Design the middle body of a servo motor, which holds the stator, sheds its heat to the air and spaces two end castings 96.5 mm apart. Measured from its front face, a 115 mm spigot enters in front and a 116 mm one behind, each 5 mm long with an O-ring; the stator, 116.18 mm across and 56 mm long, is shrunk in from 14 mm on, set by a 3 mm radial pin at 64.5 mm, 11° left of the top seen from behind, and held behind by cast resin. Seen from behind, four M6 bolts pass 57.5 mm right of the axis and 32.5 mm above it, and at each quarter turn. On top, 64 mm up, a 41 mm square connector seat centred at 73 mm takes four M3 screws on a 27 mm square; leads drop at 80.5 mm, and earth needs M4 at 63.5 mm. Stay within 130 mm square. Coolant splashes it; 10,000 a year.

Fins, bolt passages and a flat top all run lengthwise, so the frame is a 6063-T6 extrusion, sawn and bored. The 7 mm bolt channels come with the profile and need no deep drilling. They leave 4.5 mm of wall to the bore, so the bolts stay outside the O-rings.

Three sides have 13 grooves each, which deepen toward the corners and keep about 3 mm of wall round the bore. Over a bolt they are only 1.2 mm deep, which leaves 1.8 mm above the channel.

The 114 mm extruded hole is bored to 115 mm in front and 116 mm from 14 mm on. The 0.5 mm step stops the stator. A groove 0.6 mm deep, from 75 to 79 mm, keys the resin. The M3 holes are blind and end 1 mm short of the bore, so no coolant follows the screws. A 16 x 19 mm slot lets the leads through.

The part in build123d (millimetres):

```python
"""Frame. z points rearward from its front face, and y upward.

Each ..._AT, and the resin groove's from and to, count from the motor's mounting face, 13 mm ahead of the frame.
"""

from functools import cache
from math import cos, radians, sin, sqrt, tan
from build123d import *

LEAD_IN = 0.5
TAP_DRILL = {3: 2.5, 4: 3.3, 5: 4.2, 6: 5.0}
FLANGE_T = 13
FRAME_AT, FRAME_L = FLANGE_T, 96.5
FRAME_HALF, ARM_HALF, CORNER_R, FIN_ROOT_R = 64, 38.5, 62, 61
SIDE_GROOVES = [(0, 2.5), (4.5, 2.5), (9.1, 2.8), (14.4, 3.8), (20.5, 4.4), (27.1, 4.8), (34, 5)]  # off centre, width
TOP_GROOVES, TOP_GROOVE_DEPTH = [(30.7, 3.2), (35.3, 2.8)], 6
SHALLOW, FIN_EDGE_R = 1.2, 0.5
FINE_PITCH, FINE_R, FINE_DEPTH, FINE_COUNT = 1.5, 0.5, 0.4, 9
TIE_BOLT = (57.5, 32.5)
TIE_CHANNEL = 7  # ISO 273 coarse: the channels stay as extruded, and lie up to 0.3 off the turned bore
EXTRUDED_BORE, FRONT_BORE, STATOR_D = 114, 115, 116
WIRE_SLOT_AT = 93.5
WIRE_SLOT = (16, 19)
WIRE_SLOT_R = 5.5
EARTH_AT = 76.5
STATOR_PIN, STATOR_PIN_AT, PIN_PRESS = (3, 8), 77.5, 0.02  # ISO 2338; clocks the stator
RESIN_GROOVE = (STATOR_D / 2 + 0.6, 88, 92)  # radius, from, to; the potting keys into it as the stator's rear stop
RECEPTACLES = {
    "power": dict(side=35, t=3.2, holes=27, thread=28.6, high=19.3, rear=25, pin=2.4, cap=31.4),  # MS3102A18-10P, 1 1/8-18 UNEF
    "brake": dict(side=25.4, t=2.6, holes=18.3, thread=15.9, high=15, rear=15.5, pin=1.6, cap=17.8),  # MS3102A10SL-3P, 5/8-24 UNEF
    "encoder": dict(side=38, t=3.2, holes=29.4, thread=31.8, high=19.5, rear=28.5, pin=1.6, cap=35.2),  # MS3102A20-29P, 1 1/4-18 UNEF
}
POWER_AT = 86
STACK_AT = 27
FIRST_TOOTH = 101
NOTCH_FLOOR = 55.7
PEDESTAL_THREAD = (3, 5.3, 6.1)
DRILL_POINT = 140
UP = (Align.CENTER, Align.CENTER, Align.MIN)
DOWN = (Align.CENTER, Align.CENTER, Align.MAX)


def polar(r, angle):
    return r * cos(radians(angle)), r * sin(radians(angle))


def turned(point, angle):
    c, s = cos(radians(angle)), sin(radians(angle))
    return point[0] * c - point[1] * s, point[0] * s + point[1] * c


def pinwheel(point):
    return [turned(point, a) for a in (0, 90, 180, 270)]


def square(side, x=0, y=0):
    return [(x + i * side / 2, y + j * side / 2) for i, j in ((-1, -1), (1, -1), (1, 1), (-1, 1))]


def outline(points, plane=Plane.XY):
    """A closed outline; a third number at a point is the radius of that corner."""
    corners = [p[:2] for p in points]
    if sum(a[0] * b[1] - a[1] * b[0] for a, b in zip(corners, corners[1:] + corners[:1])) < 0:
        corners.reverse()
    with BuildSketch(plane) as sketch:
        Polygon(*corners, align=None)
        for x, y, radius in (p for p in points if len(p) == 3):
            fillet(sketch.vertices().sort_by_distance((x, y, 0))[0], radius)
    return sketch.sketch


def section(points):
    """Half of a round piece, in (radius, z)."""
    return outline(points, Plane.XZ)


def ring(inner, outer, z0, z1, edge=0.0):
    """The section of a ring, with its four edges broken."""
    if not edge:
        return section([(inner, z0), (outer, z0), (outer, z1), (inner, z1)])
    return section([(inner + edge, z0), (outer - edge, z0), (outer, z0 + edge), (outer, z1 - edge), (outer - edge, z1), (inner + edge, z1), (inner, z1 - edge), (inner, z0 + edge)])


def blind_hole(d, depth):
    """A drilled hole from z = 0 down, with the drill's point."""
    with BuildPart() as hole:
        revolve(section([(0, 0), (d / 2, 0), (d / 2, -depth), (0, -depth - d / 2 / tan(radians(DRILL_POINT / 2)))]), Axis.Z)
    return hole.part


def tapped_hole(size, depth, drilled):
    with BuildPart() as hole:
        add(blind_hole(TAP_DRILL[size], drilled))
        Cylinder(size / 2, depth, align=DOWN)
    return hole.part


def top_side(z, height=FRAME_HALF):
    """The top of a piece on the axis, about the point at z."""
    return Plane(origin=(0, height, z), x_dir=(1, 0, 0), z_dir=(0, 1, 0))


def radial(z, angle, radius):
    """Faces outward from the axis."""
    return Plane(origin=(*polar(radius, angle), z), x_dir=(0, 0, 1), z_dir=(*polar(1, angle), 0))


TIE_BOLTS = pinwheel(TIE_BOLT)
FRAME_BORE = [(STATOR_D / 2 + LEAD_IN, FRAME_L), (STATOR_D / 2, FRAME_L - 2 * LEAD_IN), (STATOR_D / 2, STACK_AT - FRAME_AT), (FRONT_BORE / 2, STACK_AT - FRAME_AT), (FRONT_BORE / 2, 2 * LEAD_IN), (FRONT_BORE / 2 + LEAD_IN, 0)]


@cache
def frame_profile():
    """The extrusion: finned on three sides, flat on top, finely grooved in the corners."""
    def groove(off, width, bottom):
        edge = min(width / 2, FRAME_HALF - bottom - FIN_EDGE_R) - 0.05
        return outline([(bottom, off - width / 2, edge), (FRAME_HALF + 1, off - width / 2), (FRAME_HALF + 1, off + width / 2), (bottom, off + width / 2, edge)])

    side = [groove(off, w, FRAME_HALF - SHALLOW if off + w > TIE_BOLT[1] - TIE_CHANNEL else sqrt((FIN_ROOT_R + w / 2) ** 2 - off**2) - w / 2)
            for off, w in sorted({(way * off, w) for off, w in SIDE_GROOVES for way in (1, -1)})]
    top = [groove(way * off, w, FRAME_HALF - (SHALLOW if way > 0 else TOP_GROOVE_DEPTH)) for off, w in TOP_GROOVES for way in (1, -1)]
    out = FINE_R - FINE_DEPTH
    along = [FRAME_HALF - FINE_PITCH * (k + 1) for k in range(FINE_COUNT)]
    fine = [(s, ARM_HALF + out) for s in along] + [(ARM_HALF + out, s) for s in along]
    fine += [polar(CORNER_R + out, 45 + (k - (FINE_COUNT - 1) / 2) * FINE_PITCH / radians(CORNER_R)) for k in range(FINE_COUNT)]
    with BuildSketch() as profile:
        Circle(CORNER_R)
        Rectangle(2 * FRAME_HALF, 2 * ARM_HALF)
        Rectangle(2 * ARM_HALF, 2 * FRAME_HALF)
        for angle, grooves in ((0, side), (90, top), (180, side), (270, side)):
            add(grooves, rotation=angle, mode=Mode.SUBTRACT)
        fillet([v for v in profile.vertices() if abs(max(abs(v.X), abs(v.Y)) - FRAME_HALF) < 0.001], FIN_EDGE_R)
        with Locations(*[p for point in fine for p in pinwheel(point)]):
            Circle(FINE_R, mode=Mode.SUBTRACT)
        with Locations(*TIE_BOLTS):
            Circle(TIE_CHANNEL / 2, mode=Mode.SUBTRACT)
        Circle(EXTRUDED_BORE / 2, mode=Mode.SUBTRACT)
    return profile.sketch


hole = tapped_hole(*PEDESTAL_THREAD)
with BuildPart() as frame:
    extrude(frame_profile(), amount=FRAME_L, dir=(0, 0, 1))
    revolve(section([(0, 0), (0, FRAME_L), *FRAME_BORE]), Axis.Z, mode=Mode.SUBTRACT)
    revolve(ring(STATOR_D / 2 - 1, RESIN_GROOVE[0], *(at - FRAME_AT for at in RESIN_GROOVE[1:])), Axis.Z, mode=Mode.SUBTRACT)
    with BuildSketch(top_side(WIRE_SLOT_AT - FRAME_AT)):
        RectangleRounded(*WIRE_SLOT[::-1], WIRE_SLOT_R)
    with BuildSketch(top_side(EARTH_AT - FRAME_AT)):  # M4 for the earth lead
        Circle(2)
    extrude(amount=-10, mode=Mode.SUBTRACT)
    with Locations(radial(STATOR_PIN_AT - FRAME_AT, FIRST_TOOTH, NOTCH_FLOOR)):
        Cylinder((STATOR_PIN[0] - PIN_PRESS) / 2, 12, align=UP, mode=Mode.SUBTRACT)
    with Locations(top_side(POWER_AT - FRAME_AT)), Locations(*square(RECEPTACLES["power"]["holes"])):
        add(hole, mode=Mode.SUBTRACT)

result = frame.part
```
